Hanging from a fixed arm, this part is the pin about which a rover's wheel steers. Heights count from the arm's underside. The arm has a 35 mm socket 12 mm deep, and three M8 screws on a 21 mm circle pull with 75 kN in all; a 6 mm dowel, 12 mm off the axis and opposite one of the screws, sets the angle. Below the arm come a sleeve, 35 mm bore, down to -20, and a bearing's inner ring, same bore, down to -35; both must be clamped against the arm. A gear cup seats at -45, with an 11 mm bore and six M3 holes on a 19 mm circle, and passes 54 N m through a 0.2 mm diamond-coated friction shim on that seat. The housing leaves 52 mm across down to -40.5, then 45 mm from -41. Wheel thrust bends the joint with 494 N m. Four a year.

The screws should clamp the whole stack, so I make a pin with a head below the bearing, turned from tempered 42CrMo4 bar. Aluminium would be poor here: six small M3 threads carry the gear's torque, and the head is thin.

The 35 mm shank runs through ring and sleeve and 11.5 mm into the socket. It stops 0.5 mm short of the socket's end, so the screws load the stack and not the pin's tip. The head is 48 mm across and 5 mm thick. Its shear is 75 kN / (π x 35 x 5 mm²) = 136 MPa, and it clears the housing by 2 mm all round.

In the top are three M8 threads, 14 mm deep, and a reamed 6 mm dowel hole. Below the head a short neck ends at the gear's seat, with an 11 mm pilot and six M3 threads. Bearing seat and pilot share one axis, so the gear runs true.

The model, in FreeCAD:

```python
"""Steering shaft. z points up, and the arm's underside, from which the brief counts heights, lies at z = 206."""

import math
import FreeCAD as App
import Part
from FreeCAD import Vector

PZ = Vector(0, 0, 1)
NZ = Vector(0, 0, -1)
PITCH = {3: 0.5, 8: 1.25}
TIGHT = 0.03
LEAD = 0.5
ROLLER_BORE = 35
STEER_BORE, STEER_OUT_R, STEER_OUT_N = 11, 9.5, 6
STEER_CUP = 161
STEER_BEARING = 171
KINGPIN_HEAD, KINGPIN_HEAD_T, KINGPIN_SOCKET = 48, 5, 12
KINGPIN_SCREW_R, KINGPIN_DOWEL_R = 10.5, 12
STEER_ARM_Z = 206


def circle_of(r, n, z, start=0):
    return [Vector(r * math.cos(a), r * math.sin(a), z) for a in (math.radians(start + 360 * k / n) for k in range(n))]


def chamfered(points):
    """The corners (r, z) of a section; a third figure breaks that corner."""
    out = []
    for k, p in enumerate(points):
        if len(p) == 2:
            out.append(p)
            continue
        for q in (points[k - 1], points[(k + 1) % len(points)]):
            f = p[2] / math.dist(p[:2], q[:2])
            out.append((p[0] + (q[0] - p[0]) * f, p[1] + (q[1] - p[1]) * f))
    return out


def turned(*points):
    """Revolves a section about z."""
    corners = [Vector(r, 0, z) for r, z in chamfered(points)]
    section = Part.Face(Part.makePolygon(corners + corners[:1]))
    return section.revolve(Vector(0, 0, 0), PZ, 360)


def pegs(d, spots, way, length):
    return [Part.makeCylinder(d / 2, length, p, way) for p in spots]


def reamed(shape, d, spots, way, depth):
    """Blind reamed holes that start at spots."""
    shape = shape.cut(pegs(d, spots, way, depth))
    return shape.cut(pegs(d - 0.2, spots, way, depth + 1))


def tapped(shape, m, spots, way, depth):
    """Blind metric threads, drilled three pitches deeper."""
    shape = shape.cut(pegs(m, spots, way, depth))
    return shape.cut(pegs(m - PITCH[m], spots, way, depth + 3 * PITCH[m]))


KINGPIN_ROOF = STEER_ARM_Z + KINGPIN_SOCKET
KINGPIN_TOP = KINGPIN_ROOF - 0.5


def kingpin_screws(z):
    return circle_of(KINGPIN_SCREW_R, 3, z)


# The kingpin. Three screws M8 of class 10.9 draw its head, the bearing's inner ring and the seal sleeve against the arm with 75 kN:
# the stack stays shut to 720 N m, and a wheel at its peak torque puts 494 on it
r, pilot, head, under = ROLLER_BORE / 2 - 0.01, STEER_BORE / 2 - 0.01, KINGPIN_HEAD / 2, STEER_BEARING - KINGPIN_HEAD_T
shaft = turned((0, STEER_CUP - 3), (pilot, STEER_CUP - 3, LEAD), (pilot, STEER_CUP), (r, STEER_CUP, LEAD), (r, under), (head, under, LEAD), (head, STEER_BEARING, LEAD),
               (r, STEER_BEARING), (r, KINGPIN_TOP, 1), (0, KINGPIN_TOP))
shaft = tapped(shaft, 8, kingpin_screws(KINGPIN_TOP), NZ, 14)
shaft = reamed(shaft, 6 - TIGHT, [Vector(-KINGPIN_DOWEL_R, 0, KINGPIN_TOP)], NZ, 10)
shaft = tapped(shaft, 3, circle_of(STEER_OUT_R, STEER_OUT_N, STEER_CUP), PZ, 7)

result = shaft
Part.show(result)
```
